Cross wall in the chassis of a battery-powered panel-lifting machine. Datum: top of the floor plate, on the centreline.
- Stands on the floor plate, in a 21 mm gap between two sheet covers 492 mm wide. The lower one is 409 mm high, with 30 mm bevels at its top corners.
- Ahead of it, under the lower cover, stands the control box. Its lid is 440 mm wide and ends 3 mm from the wall's front face, with its top 367 mm up.
- Four 19 mm lugs join its front face at 161–181 and 209–229 mm either side, up to 192 mm high. Each pair holds an actuator pin 160 mm up and 46 mm ahead, loaded with 10 kN fore and aft.
- Rear hoisting points: two shackles at ±205 mm, 369 mm up, about 2.6 kN each.
- Power and motor leads cross within 110 mm of the middle, 75–150 mm up; signal leads from −120 to 25 mm, 265–305 mm up.
- Two electrical units sit on the rear face, each on two M4 screws 122 mm apart, centred at +140/222 and −140/210 mm.
- Indoor sites, dust and splashes; 120 a year.

The wall has to tie four actuator lugs together, carry two shackles and still let the leads through. One laser-cut plate of 12.7 mm S355, welded to floor and lugs, can do all three.

It is 480 mm wide and 403 mm high, with bevelled top corners that follow the covers. The lower window, 260 × 140 mm, passes the power leads and leaves 110 mm of solid plate on each side, where the lugs are welded. The upper one, 340 × 105 mm, passes the signal leads. Between them stays a 70 mm band for the two electrical units, with tapped M4 holes. Both windows have 25 mm corner radii, so that no sharp corner starts a crack.

The shackle holes are 13 mm, 383 mm up, for 1 t bow shackles with an 11 mm pin and eyes 23 mm across. The least metal around them is 12.6 mm, at the bevel. If one shackle took the whole rear load of 5.2 kN, the plate there would shear at 5,200 / (2 × 12.6 × 12.7) = 16 MPa.

The holes are 14 mm higher than the brief's 369 mm, because the control box's lid leaves only 3 mm ahead of the plate. At 369 mm, even with a 26 mm hole that lets the pin rise further, the eye would reach 2 mm below the top of the lid; here it clears the lid by 5 mm. The lead engineer is asked to accept the higher hoisting points. Such a shackle is about 37 mm wide, too wide for the 21 mm gap, so both covers must come off before hoisting.

The part in FreeCAD (millimetres):

```python
"""Bulkhead, drawn flat with its front face at z = 0. x runs to the machine's right, and y up from the ground: the top of the floor plate is at y = 203."""

import math
import FreeCAD as App
import Part
from FreeCAD import Vector

T13 = 12.7
FLOOR_Z = 203
SHACKLE_HOLE = (205, 586)  # high enough for a 1 t shackle's eye to clear the control box's lid
UNIT_HOLES = 122
BULKHEAD_UNITS = {"isolator": (140, 425), "radio": (-140, 413)}  # x and y of each unit's middle, on the rear face


def profile(points):
    """A face through corners (x, y), or (x, y, radius) where the corner is rounded."""
    corners, runs = [Vector(p[0], p[1], 0) for p in points], []
    for k, (p, here) in enumerate(zip(points, corners)):
        if len(p) < 3 or not p[2]:
            runs.append([here])
            continue
        back, on = (corners[k - 1] - here).normalize(), (corners[(k + 1) % len(corners)] - here).normalize()
        half = back.getAngle(on) / 2
        runs.append([here + back * (p[2] / math.tan(half)), here + (back + on).normalize() * (p[2] / math.sin(half) - p[2]), here + on * (p[2] / math.tan(half))])
    edges = []
    for run, after in zip(runs, runs[1:] + runs[:1]):
        if len(run) == 3:
            edges.append(Part.Arc(*run).toShape())
        if (after[0] - run[-1]).Length > 1e-6:
            edges.append(Part.makeLine(run[-1], after[0]))
    return Part.Face(Part.Wire(edges))


def rect(x0, x1, y0, y1, r=0):
    return profile([(x0, y0, r), (x1, y0, r), (x1, y1, r), (x0, y1, r)])


def about_y(half):
    return half + [(-p[0], *p[1:]) for p in reversed(half)]


def holes(d, points, reach=60):
    """Cylinders to cut holes square through the plate."""
    return [Part.makeCylinder(d / 2, 2 * reach, Vector(x, y, -reach)) for x, y in points]


def window(face, reach=60):
    return face.translated(Vector(0, 0, -reach)).extrude(Vector(0, 0, 2 * reach))


def make_bulkhead():
    plate = profile(about_y([(240, FLOOR_Z), (240, 578, 10), (212, 606, 10)])).extrude(Vector(0, 0, T13))
    cuts = [window(rect(-130, 130, 245, 385, 25)), window(rect(-170, 170, 455, 560, 25))]
    cuts += holes(13, about_y([SHACKLE_HOLE]))
    cuts += holes(4, [(x + s * UNIT_HOLES / 2, y) for x, y in BULKHEAD_UNITS.values() for s in (-1, 1)])
    return plate.cut(cuts)


result = make_bulkhead()
Part.show(result)
```
